Inside a motor's terminal space, a six-way socket has to stand over an open slot, where its plug can be pushed in from above. Your piece carries it from a flat ledge on one side.

Take the socket's centre as origin, with x along the motor and y across, in mm. The socket body is 6.9 in x and 9.9 in y. It snaps into a 1.5 thick panel, and its collar reaches 1 beyond the body all round. The ledge runs from y -13.5 to -6. Two tapped 4-40 holes in it lie at (-4.8, -9.8) and (1.7, -9.8). Walls and other parts limit you to x -10.7 to 12 and y -13.5 to 7.7.

Fitters push and pull the plug with up to 40 N. Loose leads touch the edges, and the air reaches 100 °C. 1,000 a year.

A flat plate is enough, because the socket's mouth already faces up. It is laser-cut from 1.5 mm 5052, the thickness that the socket snaps into, and needs no bend.

The plate measures 16 × 20 mm with R2 corners. Its window is 7.1 × 10.1 mm, which gives the socket 0.1 mm all round. Two 3.2 mm holes match the ledge. The heads of 4-40 button screws clear the socket's collar by about 1 mm.

Pulling the plug is the worst case: 40 × 9.8 = 392 N mm at the screw holes, where 9.6 mm of width remains. That gives 392 / (9.6 × 1.5² / 6) = 109 MPa, against a yield near 190 MPa.

After cutting, the plate is tumbled, so that no edge cuts a lead.

CAD program (CadQuery, mm):

```python
"""Socket bracket. Built as it lies, about the middle of its underside."""

import cadquery as cq

EDGE_BREAK = 0.3
UNC4_CLEAR = 3.2
LEDGE_Y = -16.8
STATOR_SOCKET = (9.9, 16.9, 6.9)
X_SOCKET = 108.5
SOCKET_Y = -7
SOCKET_PLAY = 0.1
BRACKET_L, BRACKET_W, BRACKET_T, BRACKET_CORNER, BRACKET_Y = 16, 20, 1.5, 2, -10
X_BRACKET_SCREWS = (103.7, 110.2)
BRACKET_SCREWS = [(x, LEDGE_Y) for x in X_BRACKET_SCREWS]
SOCKET_WINDOW = (STATOR_SOCKET[2] + 2 * SOCKET_PLAY, STATOR_SOCKET[0] + 2 * SOCKET_PLAY)
BRACKET_HOLES = [(x - X_SOCKET, y - BRACKET_Y) for x, y in BRACKET_SCREWS]

window = (
    cq.Workplane("XY")
    .center(0, SOCKET_Y - BRACKET_Y)
    .rect(*SOCKET_WINDOW)
    .extrude(BRACKET_T)
    .edges("|Z")
    .fillet(EDGE_BREAK)
)

result = (
    cq.Workplane("XY")
    .rect(BRACKET_L, BRACKET_W)
    .extrude(BRACKET_T)
    .edges("|Z")
    .fillet(BRACKET_CORNER)
    .cut(window)
    .cut(
        cq.Workplane("XY")
        .pushPoints(BRACKET_HOLES)
        .circle(UNC4_CLEAR / 2)
        .extrude(BRACKET_T)
    )
)
```
